A bridge runs under a ceiling rail and has to be kept from skewing. Design the block that holds one side roller against the back of that rail.

Take the bridge beam's top face as z = 0 and the rail's running strip as x = 0. The strip reaches from z = 24 to 39; the rail's underside is at z = 14. The beam's top is painted aluminium, 20 mm thick and 80 mm wide, and runs on for 299 mm beyond the strip. The roller is bought: 26 mm in diameter, 12 wide, on a 0.6 mm shoulder, with an M10 x 1 stud 23 mm long whose first 11 mm are plain. Its axis stands upright.

Under hard braking it is pushed away from the rail with about 5.2 kN. The fitter must be able to set it free of play. 240 a year.

The strip's middle lies 31.5 mm above the beam. With the roller's shoulder and half its width taking 6.6 mm, a block 25 mm high puts the roller in the right place, and 25 mm is a stock bar size. So the block is bright steel flat bar, sawn to 80 x 60 mm, drilled, tapped and zinc plated, with no milled face.

The stud screws into a through thread below an 11.5 mm deep hole for its plain shank. The block ends 11 mm in front of the roller's axis, so the 13 mm radius reaches the strip first.

Two M10 screws stand behind the roller, in line with the push. Their 11 mm holes let the block be pushed up to the rail before tightening. Friction alone then holds the block against the 5.2 kN. Zinc on bare aluminium may grip with as little as 0.1, and at 20 kN each the screws would hold only 2 × 20 × 0.1 = 4 kN. So they must be of class 10.9 and tightened to 35 kN each, which holds 2 × 35 × 0.1 = 7 kN; the 20 mm of thread in the beam bear that. The beam must be masked under the block when it is painted, because paint creeps there and lets the screws go slack.

The model, in CadQuery:

```python
"""Roller block. Pushed up to the rail, and clamped by its screws.

Here x = 0 is the roller's axis, 13 mm from the strip, and x points away from the rail; z = 0 is the beam's top.
"""

import cadquery as cq

CLEARANCE = {10: 11}  # ISO 273 medium
GUIDE_ROLLER_M = 10
SHANK_HOLE = 10.1, 11.5  # across and deep, for the plain part of a guide roller's stud
ROLLER_BLOCK, ROLLER_BLOCK_EDGE = (80, 60, 25), 11
ROLLER_BLOCK_SCREWS = [(x, 0) for x in (28, 56)]

length, width, height = ROLLER_BLOCK
result = (
    cq.Workplane("XY", origin=(-ROLLER_BLOCK_EDGE, 0, 0))
    .box(length, width, height, centered=(False, True, False))
    .faces(">Z")
    .workplane(origin=(0, 0, 0))
    .pushPoints([(0, 0)])
    .cboreHole(GUIDE_ROLLER_M, *SHANK_HOLE)
    .pushPoints(ROLLER_BLOCK_SCREWS)
    .hole(CLEARANCE[10])
)
```
